Clear oil is hard to see through a small sight glass in a dark casting, so each of a pump's three oil-level windows needs a bright background that lets the oil in and shows its level at mid-window. Measured inward from the window's upright face, the glass ends at 4 mm, its O-ring lies round a 26 mm bore from 4 to 5.9 mm, and that bore ends at 11.2 mm on a shoulder round a 22 mm oil passage. Vacuum behind two of the windows pulls the O-ring inward, where nothing else supports it; the part sits in hot PFPE oil, may be fitted at any turn, and is needed 2,400 times a year.

A shallow cup answers both needs: its floor is the bright background, and its rim stands inside the O-ring and stops it from being drawn in. The outside is 25.8 mm, a slide fit with 0.1 mm all round in the bore.

The cup is 7 mm high in a space of 7.2 mm. The 0.2 mm left over keeps the glass off the metal, so the glass loads only its O-ring. Walls and floor are 1 mm thick, which leaves 23.8 mm of bright floor in view.

Four 4 mm holes on a 16 mm circle pass the oil. However the cup is turned, one hole lies at least 5.6 mm below the centre and another as far above it. Oil enters low and gas leaves high, so the level in the cup follows the oil behind it. The holes end 10 mm from the axis, inside the 11 mm radius of the passage, and the shoulder covers none of them.

It is turned from 6061-T6 bar, whose cut surface is bright without a coating.

The part in build123d (millimetres):

```python
"""Reflector. A bright cup behind the glass; the oil comes in through its floor.
The floor's back is z = 0, on the shoulder 11.2 inside the window's face; z runs outward, to the glass."""

from build123d import *

WINDOW_D = 26
REFLECTOR_H = 7
REFLECTOR_T = 1
REFLECTOR_HOLE = 4
UP = (Align.CENTER, Align.CENTER, Align.MIN)
DOWN = (Align.CENTER, Align.CENTER, Align.MAX)
FLIP = Rot(180, 0, 0)


def ring_of(radius, count, start=0):
    return [Rot(0, 0, start + 360 * k / count) * Pos(radius, 0, 0) for k in range(count)]


def drilled(places, d, depth):
    with Locations(*places):
        Cylinder(d / 2, depth, align=DOWN, mode=Mode.SUBTRACT)


REFLECTOR_R, REFLECTOR_HOLES = WINDOW_D / 2 - 0.1, [p * FLIP for p in ring_of(8, 4)]

with BuildPart() as cup:
    Cylinder(REFLECTOR_R, REFLECTOR_H, align=UP)
    drilled([Pos(0, 0, REFLECTOR_H)], 2 * (REFLECTOR_R - REFLECTOR_T), REFLECTOR_H - REFLECTOR_T)
    drilled(REFLECTOR_HOLES, REFLECTOR_HOLE, REFLECTOR_T)

result = cup.part
```
